Design the seat for a levelling foot halfway along the side of a welded steel machine base.

- The foot has an M12 stud and is screwed up and down to level the machine. Its axis is 30 mm in from the inner face of the side skirt.
- Across the other direction the seat lies between two steel channel walls, 208.2 mm apart face to face, with the foot in the middle. It may be joined to skirt and walls.
- Worst load: on an uneven floor this foot carries one whole side. That is half of 305 kg plus a tipping moment of 1534 N m over 685 mm, or 3.7 kN upward.
- Dry indoor floor, wet mopping.
- Two per machine, 200 a year.

The seat has to bridge 208 mm and hold a thread, so a plain plate of S235 does both: 60 x 208.2 x 12.7 mm, laser cut, with one M12 hole drilled and tapped in the middle. At 60 mm wide, its edge meets the skirt when the hole is 30 mm away, so it can be welded along three sides.

The thickness comes from bending. Taken as a beam that only rests on the channel walls, 3.7 kN × 208 mm / 4 gives 193 N m. Across the hole 48 mm of width remains, and 48 × 12.7² / 6 = 1290 mm³, so the stress is 149 MPa. An 8 mm plate would reach 376 MPa and yield. The welds at the ends bring the real figure lower.

The same thickness gives the stud seven full turns, so no nut is needed inside the base. Powder coat goes on after welding, with the thread masked.

The part in build123d (millimetres):

```python
"""Middle level plate. Takes a levelling foot, between the two channel walls."""

from build123d import *

TUNNEL_T = 1.9
FORKS_Y = (650, 1117)
FORK_WIDE = 255
PLATE_T = 12.7
LEVEL_PLATE = 60
BETWEEN_FORKS = FORKS_Y[1] - FORKS_Y[0] - FORK_WIDE - 2 * TUNNEL_T
long = BETWEEN_FORKS
size = (LEVEL_PLATE, long)
thick = PLATE_T
bores = {12: [(0, 0)]}
corner = 2

with BuildPart() as plate:
    with BuildSketch():
        RectangleRounded(*size, corner)
        for d, spots in bores.items():
            with Locations(*spots):
                Circle(d / 2, mode=Mode.SUBTRACT)
    extrude(amount=thick)

result = plate.part
```
